Three of these conductors bring U, V and W from a servo motor's power lead to a circuit board inside the housing. Heights count from the housing's flat top, mm.

- The board stands square to that top. Its solder pads are centred 9.7 below, 6.2 apart, and its rim lies at least 3.4 below.
- The conductors pass a slot 18 x 4 in the housing, inside a plastic block moulded round them from −3 to +3.
- Above the block, each takes a 0.5 mm² stranded core, soldered by hand.
- Over the conductors, the cover's sloping roof is 8.7 above the housing.
- 1.6 A continuous, 4.9 A peak; 283 V between phases, with at least 3 mm of air under the cover.
- Soldering must not push the conductor into the motor.

Annual need: 300,000.

A flat strip does this job without a bend, since the board's face runs in line with the way out. It is stamped from 0.5 mm brass C260, which blanks cleanly, and tinned for solder.

The blade is 1.2 mm wide: 0.6 mm², or 8 A/mm² at the brief 4.9 A peak and under 3 at the continuous current. It ends 11.2 mm below the housing top, 1.5 past the pad's centre, so solder can wet it on both sides of that point.

From 1 mm above the top the strip widens to 2.6. That step lies inside the moulded block and bears on plastic when the joint is pushed from above. At 6.2 mm pitch the heads still have 3.6 mm of air between them.

The eye is 1.1 mm wide for the core's strands, and sits 5.3 mm up, its edge 1.7 clear of the block. The head ends at 6.6, about 2 mm under the roof.

The part in FreeCAD (millimetres):

```python
"""Phase terminal. A blade that lies on the connection board, with a solder eye under the outlet cover; y = 0 is the housing's top"""

import math

import FreeCAD as App
import Part
from FreeCAD import Vector

FRAME = 60
TERMINAL_T = 0.5
TERMINAL_W = 1.2
TERMINAL_TIP_Y = 18.8
TERMINAL_HEAD_W, TERMINAL_HEAD_FOOT, TERMINAL_EYE_D, TERMINAL_EYE_H = 2.6, 1, 1.1, 5.3  # heights count from the housing's top
HALF = FRAME / 2


def outline(corners):
    """A face through corners (u, v, radius), each of them rounded."""
    points = [Vector(u, v, 0) for u, v, radius in corners]
    arcs = []
    for i, (u, v, radius) in enumerate(corners):
        point = points[i]
        back = (points[i - 1] - point).normalize()
        ahead = (points[(i + 1) % len(points)] - point).normalize()
        inward = (back + ahead).normalize()
        angle = back.getAngle(ahead) / 2
        reach = radius / math.tan(angle)
        arcs.append((point + back * reach, point + inward * (radius / math.sin(angle) - radius), point + ahead * reach))
    edges = []
    for i, (start, middle, end) in enumerate(arcs):
        edges.append(Part.LineSegment(arcs[i - 1][2], start).toShape())
        edges.append(Part.Arc(start, middle, end).toShape())
    return Part.Face(Part.Wire(edges))


blade, head, top = TERMINAL_W / 2, TERMINAL_HEAD_W / 2, TERMINAL_EYE_H + TERMINAL_HEAD_W / 2
side = [(blade, TERMINAL_TIP_Y - HALF, 0.4), (blade, TERMINAL_HEAD_FOOT, 0.3), (head, TERMINAL_HEAD_FOOT, 0.3), (head, top, 1)]
terminal = outline(side + [(-x, y, r) for x, y, r in side[::-1]]).extrude(Vector(0, 0, TERMINAL_T))
eye = Part.makeCylinder(TERMINAL_EYE_D / 2, TERMINAL_T + 2, Vector(0, TERMINAL_EYE_H, -1))

result = terminal.cut(eye)
Part.show(result)
```
